The visible centre of a toy-sized robot wheel should look like a bright metal wheel with spokes, and the same part passes the force of the wheel's only fixing screw. Heights are from the wheel's middle plane, outward. The hub's web has its face at 2.0, with a 6.5 hole at its centre and three screw heads, 4.2 across and 1.8 high, at 10.5 mm radius. Round it is a bore 30.4 across that opens to 30.8 at 14.0, and the hub's flange ends at 14.4. The screw is an M3 × 16 with a head 5.6 across and 2.4 high. Its thread in the axle starts 2.3 below the middle plane and is 7 long, and it pulls with about 200 N. It lives on household floors; the yearly number is 40,000.

ABS takes chrome plating well, which gives the metal look without the weight of metal, and the shape comes out of a straight-pull injection mould.

The screw sets the middle. A boss stands on the web and carries the head at 8.5 mm, so the screw ends 7.5 below the middle plane with 5.2 mm in the axle's thread. The head lies 3.5 mm below the outer face. At its foot the boss is 8.4 across and stands round the web's 6.5 hole, so 200 N gives 200 / 22 = 9 MPa there. Under the screw's head it is 200 / 15.6 = 13 MPa, where creep is to be tested.

The face is a 2 mm disc, 30.2 across, flush with the flange. Five windows and five slits leave five pairs of spokes. A skirt 2 mm deep stiffens the rim and stands about 0.3 mm clear of the hub's bore. The screw centres the cap, to within the 0.2 mm that its 3.4 hole leaves on each side. A small flat on the rim takes the gate's scar.

The model, in CadQuery:

```python
"""Hub cap."""

import cadquery as cq

WALL = 2
FLANGE_TOP = 14.4
WEB = 2
CAP_R, CAP_SPOKES, CAP_BOSS, CAP_SEAT = 15.1, 5, 9, 8.5
CAP_GATE = 14.7  # a flat on the rim for the gate's scar
AXLE_THREAD = 3

under = FLANGE_TOP - WALL


def opening(points):
    """A cutter through the cap's top, with its corners rounded."""
    outline = cq.Sketch().polygon(points + points[:1]).vertices().fillet(0.4)
    return cq.Workplane("XY", origin=(0, 0, under)).placeSketch(outline).extrude(WALL)


cap = (
    cq.Workplane("XZ")
    .polyline([(AXLE_THREAD / 2 + 0.2, WEB), (CAP_BOSS / 2 - 0.3, WEB), (CAP_BOSS / 2, under), (CAP_R - 1.4, under), (CAP_R - 1.3, under - 2), (CAP_R - 0.1, under - 2),
               (CAP_R, under), (CAP_R - 0.1, FLANGE_TOP - 0.4), (CAP_R - 0.5, FLANGE_TOP), (3.1, FLANGE_TOP), (3, CAP_SEAT), (AXLE_THREAD / 2 + 0.2, CAP_SEAT)])
    .close()
    .revolve(360, (0, 0, 0), (0, 1, 0))
)

# a window between twin spokes, and a slit in each pair
window = opening([(5.6, -1.1), (12.4, -4.2), (13, 0), (12.4, 4.2), (5.6, 1.1)])
slit = opening([(7.5, -0.55), (13, -1.3), (13, 1.3), (7.5, 0.55)])
for i in range(CAP_SPOKES):
    cap = cap.cut(window.rotate((0, 0, 0), (0, 0, 1), i * 360 / CAP_SPOKES))
    cap = cap.cut(slit.rotate((0, 0, 0), (0, 0, 1), (i + 0.5) * 360 / CAP_SPOKES))

cap = cap.cut(cq.Workplane("YZ", origin=(CAP_GATE, 0, 0)).rect(3 * CAP_R, 3 * CAP_R).extrude(WALL))

result = cap
```
